- Seals and holds a three-core lead where it leaves a waterproof servo's plastic cover. The lead gets pulled in use.
- Datum: centre of the port at the wall's outer face, x outward, z up; mm.
- Port: 5.6 x 2.4 with rounded ends, through a wall 2.15 thick.
- Inside: the cover's floor lies at z -1.8, a circuit board at z 3.6.
- Outside: at most 2.5 may stand out, or the servo will not tilt into its tray.
- Cores: three, each 1.2 across, side by side. Sealant is available.
- Mud, water, some grease, -20 to 60 °C.
- 50,000 a year.

Grease inside and water outside point to nitrile rubber, compression moulded round three pins.

The pull on the lead sets the direction. The grommet goes in from inside, so a tug seats its flange against the wall instead of drawing it out. The flange is 1.2 thick and stands 1.0 beyond the port, except below, where it is cut flat to sit on the floor.

The neck is 0.1 a side larger than the port, so it stays squeezed along the whole wall. Outside, a barb 0.25 a side larger than the port snaps through and stops the grommet from being pushed back. It tapers to a nose 2.0 long, slimmer than the port, which leads the way in and supports the cores where they bend.

Each core has its own 1.1 hole, 0.1 tight, on a pitch of 1.5. That leaves 0.4 of rubber between holes. Sealant bonds the cores in.

The part in FreeCAD (millimetres):

```python
"""Grommet. Along X, with the bottom cover's outer face at x = 0. It goes in from inside, so a pull on the lead seats its flange."""

import FreeCAD as App
import Part
from FreeCAD import Vector

LENGTH = 40.7
PLAY = 0.05  # a side, between the cover's lip and the case that it enters
EDGE = 0.1
SEAT_WALL = 1.2
SEAT_L = LENGTH - 2 * SEAT_WALL
SPIGOT_L = SEAT_L - 2 * PLAY
FLOOR_T = 1.2
LIP_T = 0.9
Z_LEAD, PORT_W, PORT_H = 3.0, 5.6, 2.4  # low enough for the servo to tilt into a 41.2 x 21 tray
END_WALL = (LENGTH - SPIGOT_L) / 2 + LIP_T
GROMMET_FLANGE, GROMMET_BARB, GROMMET_T, GROMMET_NOSE = 1.0, 0.25, 1.2, 2.0
GROMMET_PITCH, GROMMET_BORE = 1.5, 1.1  # it grips each core


def port(x, grow=0, z=Z_LEAD):
    """The outline of the lead's port, across X."""
    r = PORT_H / 2 + grow
    y = (PORT_W - PORT_H) / 2
    a, b = Vector(x, -y, z - r), Vector(x, y, z - r)
    c, d = Vector(x, y, z + r), Vector(x, -y, z + r)
    return Part.Wire([
        Part.LineSegment(a, b).toShape(),
        Part.Arc(b, Vector(x, y + r, z), c).toShape(),
        Part.LineSegment(c, d).toShape(),
        Part.Arc(d, Vector(x, -y - r, z), a).toShape(),
    ])


flange = Part.Face(port(-END_WALL, GROMMET_FLANGE, 0)).extrude(Vector(-GROMMET_T, 0, 0))
above_floor = Part.makeBox(LENGTH, LENGTH, LENGTH, Vector(-LENGTH / 2, -LENGTH / 2, FLOOR_T - Z_LEAD))
flange = flange.common(above_floor)
neck = Part.Face(port(0, EDGE, 0)).extrude(Vector(-END_WALL, 0, 0))
barb = Part.makeLoft([port(0, GROMMET_BARB, 0), port(GROMMET_NOSE, -2 * EDGE, 0)], True, True)
grommet = flange.fuse([neck, barb]).removeSplitter()

bores = [
    Part.makeCylinder(GROMMET_BORE / 2, 2 * LENGTH, Vector(-LENGTH, i * GROMMET_PITCH, 0), Vector(1, 0, 0))
    for i in (-1, 0, 1)
]
grommet = grommet.cut(bores)

result = grommet
Part.show(result)
```
